In a pallet vehicle's outer leg, the wheel load rolls the leg inward. We need a piece that leads this side thrust from the leg's first rib into a stiff portal rib ahead of it. Allow 7 kN, pointing to the vehicle's middle.

Positions are from the middle plane (x), mid-length (y, rearward positive) and the floor (z), for the right leg; the left is its mirror image.
- Slot wall: outer face at x = 326, running lengthwise.
- Portal rib: rear face at y = -499, from x = 326 to 417 at the height in question.
- First rib: front face at y = -395, x = 326 to 490, flat up to z = 133, where its bend begins.
- Cable bushes in both ribs reach up to z = 118.5, and cables run between them.

All neighbours are mild steel in one weldment, painted later. Indoor use. 400 a year.

The thrust acts in a horizontal plane, so a flat plate between the two ribs carries it best. I cut it by laser from 6 mm S235, which welds to its neighbours without trouble.

It is 104 mm long, the distance between the ribs. At the first rib it takes the full 164 mm width, to collect the thrust along the whole rib. At the portal rib it narrows to 90 mm, just inside that rib's edge.

Taken as a cantilever from the portal rib, without help from the slot wall, it sees 7,000 × 104 / (6 × 90² / 6) = 90 MPa, against a yield of 235. The straight inner edge is welded to the slot wall as well.

Its top lies at z = 133, the highest place where the rib's face is still flat. That leaves 8.5 mm over the cable bushes. The plate has no holes or bends, so turned over it serves the other leg.

The part in CadQuery (millimetres):

```python
"""Rib tie."""

import cadquery as cq

SLOT_X, WALL_T = 320, 6
RIB_T = 6
RIB_YS = (-395, -225, 215, 400)
RIB_X = SLOT_X + WALL_T
SHORT_RIB = 164
CAB_BACK = -490
FRAME_T = 6
BULKHEAD_Y = CAB_BACK - FRAME_T
RISER_Y = BULKHEAD_Y - 3  # the portal rib's rear face
TIE_W = 90


def make_rib_tie():
    """Leads an outer leg's side thrust from its first short rib into the portal rib, above the looms. Drawn in place for the right leg, but with its underside at z = 0, which lies 127 above the floor."""
    return (
        cq.Workplane("XY")
        .polyline([(RIB_X, RISER_Y), (RIB_X + TIE_W, RISER_Y), (RIB_X + SHORT_RIB, RIB_YS[0]), (RIB_X, RIB_YS[0])])
        .close()
        .extrude(RIB_T)
    )


result = make_rib_tie()
```
